We need the return wheel for a toothed belt that pulls a carriage to and fro at 450 mm/s. Heights count from the belt's middle; the axis is upright.

The belt is 15 mm wide with steel cords, and its toothed side faces the wheel. The belt's teeth are about 2 mm high. The driving pulley measures 37 mm over its own teeth, and at the wheel each run may stand up to 3 mm further out than at the pulley. Together the runs pull with 260 N.

The wheel runs on two 608 bearings (8 × 22 × 7 mm), stacked on an 8 mm pin. The pin's shoulder, 12 mm across, lies at -6.5 mm. On top, a 10 mm washer and a screw clamp the inner rings.

A plate lies below at -11 mm, a cover above at +22.5 mm, and the nearest wall is 24 mm from the axis. Lint is everywhere. Build rate: 300 a year.

The belt's track has the pulley's own diameter, 37 mm. It is smooth, because an idler passes on no torque. The belt therefore rides on its teeth, and each run stands about 2 mm further out, within the 3 mm allowed. With the belt on edge, gravity draws it down; rims of 42 mm hold it on both sides. The track is 17 mm wide and leaves the 15 mm belt 1 mm each side. With 1.5 mm rims the wheel is 20 mm high and clears the plate by 1 mm.

Both bearings go in from below, into one seat of 21.99 mm, which grips them lightly. They stop against a lip at +7.5 mm. The lip's 19 mm opening lets the washer and screw pass.

It is turned from 6061 bar, seat and track in one chucking, so the belt's tension doesn't pulse with each turn. The wall between seat and track is 7.5 mm, ample for 260 N, and aluminium keeps the inertia low at each reversal.

The part in CadQuery (millimetres):

```python
"""Idler."""

import cadquery as cq

PULLEY_D = 37
PULLEY_FLANGE = 42
PULLEY_W = 17
FLANGE_T = 1.5
B608 = (8, 22, 7, 12.5)
IDLER_SEAT, TIGHT = -6.5, 0.01  # a seat of M7 is so much under its bearing
SEAT_608 = (B608[1] - TIGHT) / 2
IDLER_TOP = IDLER_SEAT + 2 * B608[2]

idler = (
    cq.Workplane("XY", origin=(0, 0, -PULLEY_W / 2 - FLANGE_T))
    .circle(PULLEY_FLANGE / 2).extrude(FLANGE_T)
    .faces(">Z").workplane().circle(PULLEY_D / 2).extrude(PULLEY_W)
    .faces(">Z").workplane().circle(PULLEY_FLANGE / 2).extrude(FLANGE_T)
    .faces(">Z").workplane().hole(2 * 9.5)
    .faces("<Z").workplane().hole(2 * SEAT_608, IDLER_TOP + PULLEY_W / 2 + FLANGE_T)
)
idler = idler.faces("<Z or >Z").edges(cq.selectors.RadiusNthSelector(-1)).chamfer(0.3)
idler = idler.faces("<Z").edges(cq.selectors.RadiusNthSelector(0)).chamfer(0.5)

result = idler
```
